A generator's cylinder head shows in its open frame; this part covers it beside and below the valve cover and hides the spark plug, yet undoing one bolt must free it for a plug change. From the crank's axis in the cylinder's middle plane, with x along the crank, y across the bore and upward, and z along the bore, 25 degrees above level, the valve cover's rim lies within x = ±54 mm and y = −95 to 12, and the plug's cap ends at y = 33, z = 228, with an 11 mm elbow pointing to x = 26. M6 threads open in a sheet face at z = 196.9 (x = 26.5, y = 17.5) and in another at y = −86.9 (x = 0, z = 174), the tank's level floor is 144 mm above the crank, the head may reach an estimated 200 °C, and 30,000 a year must stand rain and shaking. The exhaust pipe, 25.4 mm across and up to 550 °C, runs from x = −60 outward along y = −13, z = 168; the steel shield in front of it rises to z = 206 at y = 7, from x = −80 to −52.

Getting it off under the tank shapes this hood more than any load. One M6 bolt holds it at the upper thread, where an 11.3 mm hole takes a 3 mm steel collar that carries the bolt's force in place of the nylon. At the lower one a fork with an 11.3 mm slot slides onto a steel collar that stays on the engine. The fork is thinner than the 3 mm collar, so that bolt never pinches it.

To clear the lower bolt's flange the hood must rise 15 mm along the bore, which is 15 × sin 25° = 6.3 mm upward. The brow over the plug therefore has its upper flank level, 7.7 mm below the tank.

I mould it in glass-filled nylon PA6-GF30, which gives the curved shell in one piece. It melts at 220 °C and lasts for years only to about 130 °C, and whether that is enough is still open: the fork rides on a collar bolted to the hot head, the frame passes the exhaust shield by 2.4 mm, and the brow's lower corner has the bare pipe about 29 mm away. Those three spots must be measured at full load in 40 °C air before the mould is cut. If one passes 130 °C, the hood needs PPS-GF40, which lasts at 200 °C.

- Walls are 2 mm thick, save the brow's flanks, which run from 1.8 to 2.3 mm, and the frame's sides have 4 degrees of draft.
- The window leaves 1 mm round the valve cover.
- The brow ends at z = 232.5, nearly 3 mm clear of the plug's cap inside, and a notch lets the elbow out. Under the upper flank the cap has only 1.3 mm, so it must be pushed fully home.

CAD program (build123d, mm):

```python
"""Head hood. Wraps the head closely round the valve cover and hides the plug. A fork slides onto a collar at the lower thread, so that it lifts off with one bolt."""

import math
from build123d import *

X, Y, Z = "X", "Y", "Z"
GA20 = 0.91
WIDE_COLLAR_SEAT = 11.3
VALVE_COVER_Y = -40
GUIDE_Y = -86
GUIDE_BOLTS = [(0, 157), (0, 174)]
COWL_WALL = 2
COWL_EAR = 16
FLAP_H, HOOD_FACE, HOOD_NOSE, HOOD_CHIN, HOOD_BOLT, HOOD_FORK = 196, 211, 232.5, -108, (26.5, 17.5), 22


def polar(r, degrees):
    return r * math.cos(math.radians(degrees)), r * math.sin(math.radians(degrees))


def rect(u0, u1, v0, v1, r=0):
    return [(u0, v0, r), (u1, v0, r), (u1, v1, r), (u0, v1, r)]


def symmetric(half):
    return [*half, *[(-p[0], *p[1:]) for p in reversed(half)]]


def corners(outline):
    """Each corner with its radius and the ways in and out."""
    points = [Vector(*p[:2]) for p in outline]
    for k, p in enumerate(points):
        yield p, (*outline[k], 0)[2], (p - points[k - 1]).normalized(), (points[(k + 1) % len(points)] - p).normalized()


def closed(runs):
    """The face inside single points and three-point arcs, joined by lines."""
    edges = []
    for run, following in zip(runs, [*runs[1:], runs[0]]):
        if len(run) == 3:
            edges.append(Edge.make_three_point_arc(*run))
        if (Vector(run[-1]) - Vector(following[0])).length > 1e-6:
            edges.append(Edge.make_line(run[-1], following[0]))
    return Face(Wire(edges))


def sketch(outline):
    if isinstance(outline, (Face, Sketch)):
        return outline.face()
    runs = []
    for p, r, way_in, way_out in corners(outline):
        half = math.radians(way_in.get_angle(way_out)) / 2
        reach = r * math.tan(half)
        runs.append((p - way_in * reach, p + (way_out - way_in).normalized() * (r / math.cos(half) - r), p + way_out * reach) if r else (p,))
    return closed(runs)


def shifted(p, way_in, way_out, d):
    """A corner moved by d to the left of both its edges."""
    q = p + Vector(-way_in.Y - way_out.Y, way_in.X + way_out.X) * (d / (1 + way_in.dot(way_out)))
    return q.X, q.Y


def inset(outline, d):
    hand = math.copysign(1, sum(a[0] * b[1] - a[1] * b[0] for a, b in zip(outline, [*outline[1:], outline[0]])))
    return [(*shifted(p, a, b, d * hand), r and max(r - d * hand * math.copysign(1, a.cross(b).Z), 0.5)) for p, r, a, b in corners(outline)]


def hull(*circles):
    """The face that a band encloses round circles (u, v, diameter), listed anticlockwise."""
    ways = [math.degrees(math.atan2(b[1] - a[1], b[0] - a[0]) - math.acos((a[2] - b[2]) / 2 / math.dist(a[:2], b[:2])))
            for a, b in zip(circles, [*circles[1:], circles[0]])]
    return closed([[Vector(u, v) + Vector(polar(d / 2, ways[k - 1] + share * ((ways[k] - ways[k - 1]) % 360))) for share in (0, 0.5, 1)]
                   for k, (u, v, d) in enumerate(circles)])


def plane(axis, h):
    return {X: Plane.YZ.offset(h), Y: Plane.XZ.offset(-h), Z: Plane.XY.offset(h)}[axis]


def level(shape, axis, h):
    """The edges that lie wholly at h along the axis."""
    return [e for e in shape.edges() if all(abs(getattr(e @ k, axis) - h) < 1e-3 for k in (0, 0.4, 1))]


def slab(axis, outline, a, b, draft=0, edge=0):
    """An outline extruded from a to b; it narrows by draft toward b, where its rim is rounded by edge."""
    face, way = plane(axis, a) * sketch(outline), Vector(**{axis: b - a}).normalized()
    body = extrude(face if face.normal_at().dot(way) > 0 else -face, abs(b - a), dir=way, taper=draft, mode=Mode.PRIVATE).solid()
    return body.fillet(edge, level(body, axis, b)) if edge else body


def pad(axis, outline, a, b, draft=0, edge=0, mode=Mode.ADD):
    add(slab(axis, outline, a, b, draft, edge), mode=mode)


def pad_all(pads, mode=Mode.ADD):
    """A table of pads, each with the sizes that pad takes."""
    add([slab(*sizes) for sizes in pads], mode=mode)


def pocket_all(pockets):
    pad_all(pockets, Mode.SUBTRACT)


def pocket(axis, outline, a, b, draft=0, edge=0):
    pad(axis, outline, a, b, draft, edge, Mode.SUBTRACT)


def trim(axis, outline, a=-600, b=600, draft=0):
    pad(axis, outline, a, b, draft, mode=Mode.INTERSECT)


def pegs(axis, d, a, b, at=((0, 0),), draft=0):
    """Round bodies from a to b, d across at a."""
    length, way = abs(b - a), Vector(**{axis: b - a})
    feet = [Plane(plane(axis, a).from_local_coords(tuple(p)), z_dir=way) for p in at]
    tip = d / 2 - length * math.tan(math.radians(draft))
    return [Solid.make_cone(d / 2, tip, length, foot) if draft else Solid.make_cylinder(d / 2, length, foot) for foot in feet]


def boss(axis, d, a, b, at=((0, 0),), draft=0, mode=Mode.ADD):
    add(pegs(axis, d, a, b, at, draft), mode=mode)


def drill(axis, d, a, b, at=((0, 0),), draft=0):
    boss(axis, d, a, b, at, draft, Mode.SUBTRACT)


def blend(axis, sections, edge=0, mode=Mode.ADD):
    """Lofts straight through (place, outline) sections; the last one's rim is rounded by edge."""
    body = loft([plane(axis, h) * sketch(outline) for h, outline in sections], ruled=True, mode=Mode.PRIVATE).solid()
    add(body.fillet(edge, level(body, axis, sections[-1][0])) if edge else body, mode=mode)


COVER_RIM = symmetric([(18, -44, 20), (50, -55, 10.5), (49, -28, 8), (54, -12, 20), (45, 26, 10), (53, 52, 10.5), (26, 47.5, 10)])
HOOD_FOOT, HOOD_WINDOW = FLAP_H + GA20, [(x, y + VALVE_COVER_Y, *r) for x, y, *r in inset(COVER_RIM, -1)]
HOOD_FRAME = [(-58, 30, 10), (-57, -15, 40), (-66, -58, 50), (-58, HOOD_CHIN, 13), (58, HOOD_CHIN, 13), (62, -50, 10), (40, 30, 10)]
HOOD_BROW = [(HOOD_FOOT, rect(-73, 18, 9.6, 58.5, 12)), (HOOD_NOSE, rect(-68, 14, 21, 42, 9))]
HOOD_RELIEFS = [(X, [(-20, FLAP_H), (7, HOOD_FACE - COWL_WALL - 0.4), (10, HOOD_FACE - COWL_WALL - 0.4), (17, FLAP_H)], -90, -45),  # over the exhaust shield
                (X, [(34.5 + y, z, r) for y, z, r in symmetric([(10, FLAP_H, 0), (7, 227.5, 6)])], 9, 30)]  # for the plug cap's elbow


def hood_form(t):
    """A brow over the plug, and a frame down one side of the valve cover and under it; t under the skin."""
    (foot, base), (nose, crown) = HOOD_BROW
    with BuildPart() as form:
        pad(Z, inset(HOOD_FRAME, t), foot, HOOD_FACE - t, 4, 6 - t)
        trim(Z, [(-90, -130), (90, -130), (90, -72), (0, -72), (0, 17), (-90, 17)], foot, HOOD_FACE, 4)
        blend(Z, [(foot, inset(base, t)), (nose - t, inset(crown, 0.8 * t))], 7 - t)
    return form.part


DUCT_FLANGE = 3

fork, slot, tip = GUIDE_Y - GA20, WIDE_COLLAR_SEAT / 2, GUIDE_BOLTS[1][1] - 7
with BuildPart() as part:
    add(hood_form(0))
    pad(Z, hull((*HOOD_BOLT, COWL_EAR), (12, HOOD_BOLT[1] + 1, COWL_EAR - 1)), HOOD_FOOT, HOOD_FOOT + DUCT_FLANGE, 2)
    add(hood_form(COWL_WALL), mode=Mode.SUBTRACT)
    with BuildPart():
        pad(Z, rect(-20, 20, fork - DUCT_FLANGE - 0.3, fork + 0.35), HOOD_FACE - 1, tip, 0.7)
        trim(Y, symmetric([(HOOD_FORK / 2 + 3, HOOD_FACE - 1), (HOOD_FORK / 2, tip, 2)]))
    pocket(Y, symmetric([(slot + 0.2, tip - 1), (slot, GUIDE_BOLTS[1][1] + slot + 0.2, slot - 0.1)]), fork + 1, fork - DUCT_FLANGE - 1)
    pocket(Z, HOOD_WINDOW, HOOD_FOOT, HOOD_FACE + 0.5, -1)
    drill(Z, WIDE_COLLAR_SEAT, HOOD_FOOT + DUCT_FLANGE, HOOD_FOOT, [HOOD_BOLT], 1)
    pocket_all(HOOD_RELIEFS)

result = part.part
```
